- This layer fixes a clear tinted film to the front wall of a power unit and hides what lies behind it, except the lit display.
- Datum: centre of the display; x right, z up, in mm.
- Film: 65 × 32.5, corners of radius 1, centred at 6.3/-2.
- Display: face 32 × 25, flush with the wall, in an opening of 32.5 × 25.5. Its digits light up within 17 × 19, centred 1 above the datum.
- Two 3 mm lamps shine through 4 mm holes in the wall at 20.9/-4.1 and 20.9/-9.3.
- Three fastener heads, 4.2 across, lie flush in the wall at -21/-9.7, -21/7.3 and 22/7.3. They must not show.
- Indoors, 0 to 40 °C; wiped now and then.
- 5,000 a year.

Since the film is clear, whatever holds it is also its mask. A black double-sided PET tape, 0.15 mm thick, does both jobs. It has the film's full outline, so the edges are stuck down everywhere and the three fastener heads disappear.

The display window is 30 × 23 mm, smaller than the display's face. The tape therefore laps 1 mm onto the display all round and closes the 0.25 mm gap to the wall, while the lit digits stay at least 1 mm inside. Its corners have a 0.5 mm radius.

The lamp holes are 3 mm, the size of the lamps, and so cover the rims of the wall's 4 mm holes. Between them remains a web of 2.2 mm, the narrowest place, to be watched when the waste is stripped.

A steel-rule die cuts the tape between its liners, which suits thin sheet at this volume.

The part in CadQuery (millimetres):

```python
"""Overlay adhesive, seen from the front: x right, y up (the datum's z), z out of the wall.

The datum, the display's centre, lies at x = WINDOW_X, y = WINDOW_Z.
"""

import cadquery as cq

CORNER = 1
WINDOW_X, WINDOW_Z, WINDOW_W, WINDOW_H = 179, 25.7, 30, 23
INPUT_LAMPS, INPUT_LAMP_D = [(199.9, 21.6), (199.9, 16.4)], 3
OVERLAY_X, OVERLAY_Z, OVERLAY_W, OVERLAY_H, OVERLAY_T = 185.3, 23.7, 65, 32.5, 0.25
ADHESIVE_T = 0.15  # double-sided tape under the film, cut away at the digits and lamps


def make_overlay(thickness=OVERLAY_T):
    """One unbroken tinted film; the digits and the input lamps shine through it."""
    return (
        cq.Workplane("XY")
        .center(OVERLAY_X, OVERLAY_Z)
        .rect(OVERLAY_W, OVERLAY_H)
        .extrude(thickness)
        .edges("|Z")
        .fillet(CORNER)
    )


window = (
    cq.Workplane("XY")
    .center(WINDOW_X, WINDOW_Z)
    .rect(WINDOW_W, WINDOW_H)
    .extrude(ADHESIVE_T)
    .edges("|Z")
    .fillet(CORNER / 2)
)
lamps = cq.Workplane("XY").pushPoints(INPUT_LAMPS).circle(INPUT_LAMP_D / 2).extrude(ADHESIVE_T)

result = make_overlay(ADHESIVE_T).cut(window).cut(lamps)
```
